Wood dust must be kept out of a ball nut, and grease in, by a ring at each of its ends. With the nut's end face as datum, the seat is 21.2 mm across and 4.2 mm deep, and outside there is room for 28 mm across and 5 mm of length. Through the ring runs a screw with a 15.875 mm crest and a gothic-arch groove on a 16.6 mm circle, with a 5 mm right-hand lead; its two flanks have a 1.7 mm radius, each centred 0.075 mm outside that circle and 0.075 mm past the groove's middle, so that the root lies 6.68 mm from the axis; 1.25 mm inside the face, the groove stands at 36°. Two M3 set screws with 90° cone points press in from 90 and 270°, 2.4 mm inside the face, and must hold the ring even when the nut is off its screw. The screw turns at up to 3,000 rpm; 120,000 rings a year.

The ring may rub on the screw, so I mould it in acetal, which slides well on steel. A plain ring would leave the groove open, so a rib of 1.45 mm radius follows the groove inside the bore, with 0.17 mm left at the groove's root. It covers 320°; being short of a full turn, it lets the mould halves meet on its crest, and nothing has to unscrew.

The body is 21 mm across, which gives 0.1 mm of side play in the seat. The 16.3 mm bore leaves 0.21 mm to the screw's crest, so a ring pushed sideways meets its seat first. A 24 mm rim, 1.5 mm thick, rests on the nut's face and sets the depth; the body then ends 0.2 mm short of the seat's floor.

Two conical dimples, 0.8 mm deep and closed all round, take the screws' points, so the ring can neither turn nor slide out.

The model, in CadQuery:

```python
"""Wiper. Turned as it sits in the nut, with z = 0 half way along, 1.25 mm inside the nut's end face; the rim that stands out of the nut is at -Z."""

import math
import cadquery as cq

SMALL_EDGE = 0.3
M3 = (3, 0.5)
LEAD = 5
BALL_CIRCLE_R = 8.3
FLANGE_D = 48
FIRST_DEFLECTOR_Z, FIRST_DEFLECTOR_ANGLE = 15.75, 180
TRACK_PHASE = FIRST_DEFLECTOR_Z - LEAD / 2 - LEAD * FIRST_DEFLECTOR_ANGLE / 360  # where the nut's groove passes +X
WIPER_D, WIPER_PLAY, WIPER_BORE = 21, 0.2, 16.3  # pushed to one side, it meets its seat before it meets the screw
WIPER_SEAT_L = 4.2
WIPER_PROUD = 1.5
WIPER_L = WIPER_SEAT_L - WIPER_PLAY + WIPER_PROUD
WIPER_RIM_D = 24
RIB_R, RIB_ARC = 1.45, 320
WIPER_SCREW_Z, WIPER_SCREW_ANGLES = 2.4, [90, 270]  # depth inside the nut's end face, and degrees from +X
DIMPLE_DEPTH = 0.8  # two dimples, closed all round, take the set screws' cone points and keep the wiper in the nut
DIMPLE_R = WIPER_D / 2 - DIMPLE_DEPTH
CONE_TIP_D = 0.4  # ISO 4027 M3, 90 degrees
CONE_L = (M3[0] - CONE_TIP_D) / 2


def polar(radius, angle, z=0):
    return cq.Vector(radius * math.cos(math.radians(angle)), radius * math.sin(math.radians(angle)), z)


WIPER_MIDDLE = WIPER_L / 2 - WIPER_PROUD
FRONT_TURN = (WIPER_MIDDLE - TRACK_PHASE) / LEAD * 360  # of the wiper, wound home

path = cq.Wire.makeHelix(LEAD, LEAD * RIB_ARC / 360, BALL_CIRCLE_R)
rib = (
    cq.Workplane("XZ")
    .moveTo(BALL_CIRCLE_R, 0)
    .circle(RIB_R)
    .sweep(path, isFrenet=True)
    .rotate((0, 0, 0), (0, 0, 1), FRONT_TURN - RIB_ARC / 2)
    .translate((0, 0, -LEAD * RIB_ARC / 2 / 360))
)

end, rim = WIPER_L / 2, WIPER_PROUD - WIPER_L / 2
wiper = (
    cq.Workplane("XZ")
    .polyline([
        (WIPER_BORE / 2, -end),
        (WIPER_RIM_D / 2 - SMALL_EDGE, -end),
        (WIPER_RIM_D / 2, SMALL_EDGE - end),
        (WIPER_RIM_D / 2, rim),
        (WIPER_D / 2, rim),
        (WIPER_D / 2, end - SMALL_EDGE),
        (WIPER_D / 2 - SMALL_EDGE, end),
        (WIPER_BORE / 2, end),
    ])
    .close()
    .revolve(360, (0, 0, 0), (0, 1, 0))
    .union(rib)
)
for a in WIPER_SCREW_ANGLES:
    dimple = cq.Solid.makeCone(CONE_TIP_D / 2, M3[0] / 2, CONE_L, polar(DIMPLE_R, a, rim + WIPER_SCREW_Z), polar(1, a))
    wiper = wiper.cut(cq.Workplane(obj=dimple))

result = wiper.intersect(cq.Workplane("XY").box(FLANGE_D, FLANGE_D, WIPER_L))
```
